Six solar trackers of 30 A each share one minus return. In our inverter this current, 6 × 30 = 180 A, has to cross from an input board to the inverter board behind it. We need the conductor between them; with two per inverter, that makes 40,000 a year.

Measure from the inverter board's front face. A soldered terminal, 13 mm square, stands 14 mm high there, with an M6 thread 13 mm deep. The input board's rear face lies at 55 mm, fixed by spacers, the nearest 20 mm away. The board must not be bent. It is 2 mm thick and has a 6.4 mm hole on the same axis, where an M6 × 16 screw enters from the front through a 1.5 mm washer.

The conductor is tightened with a spanner before the input board goes on. A capacitor's case stands 13 mm from the axis. The air is sealed in and warm.

The gap left above the terminal is 55 - 14 = 41 mm, so the pillar's body is exactly that long and the input board lies flat on it and its spacers.

I cut it from 14 mm hexagon bar in C360 brass, which threads cleanly, and tin it for the contact faces. The bar's own flats take the spanner, and its corners stay 4.9 mm clear of the capacitor. The body's smallest section is round the tapped hole: 170 - 28 = 142 mm², or 180 / 142 = 1.3 A/mm². At about 17 µΩ the body loses 180² × 0.000017 = 0.6 W.

The lower end is an M6 stud 11 mm long. It stops 2 mm short of the terminal thread's end, so the shoulder seats first and carries the current. A relief 4.6 mm across and 1.6 mm long keeps the thread's run-out from holding that shoulder off.

The upper end is tapped M6, 16 mm deep. The screw enters 16 - 1.5 - 2 = 12.5 mm and can't bottom.

The model, in OpenSCAD:

```openscad
// Return pillar. Carries six trackers' common minus, 180 A, from the terminal on the inverter board to the input board.
// z = 0 is the terminal's top, 14 mm in front of the inverter board's front face; z points to the input board.

$fn = 96;

SPACER_L = 55;
STUD_CHAMFER = 1;
TAP_H = 14;
PILLAR_FLATS = 14;
PILLAR_STUD = 11;
PILLAR_TAP_DEPTH = 16;
PILLAR_RELIEF = [4.6, 1.6];
eps = 0.01;

top = SPACER_L - TAP_H;
relief = PILLAR_RELIEF[0];
relief_l = PILLAR_RELIEF[1];

module hexagon(flats) {
    circle(d = flats / cos(30), $fn = 6);
}

module stud(d) {
    translate([0, 0, -relief_l - eps])
        cylinder(d = relief, h = relief_l + 2 * eps);
    translate([0, 0, -PILLAR_STUD])
        rotate_extrude()
            polygon([
                [0, 0],
                [d / 2 - STUD_CHAMFER, 0],
                [d / 2, STUD_CHAMFER],
                [d / 2, PILLAR_STUD - relief_l],
                [0, PILLAR_STUD - relief_l]
            ]);
}

difference() {
    union() {
        linear_extrude(top) hexagon(PILLAR_FLATS);
        stud(6);  // M6
    }
    translate([0, 0, top - PILLAR_TAP_DEPTH])
        cylinder(d = 6, h = PILLAR_TAP_DEPTH + eps);  // M6
}
```
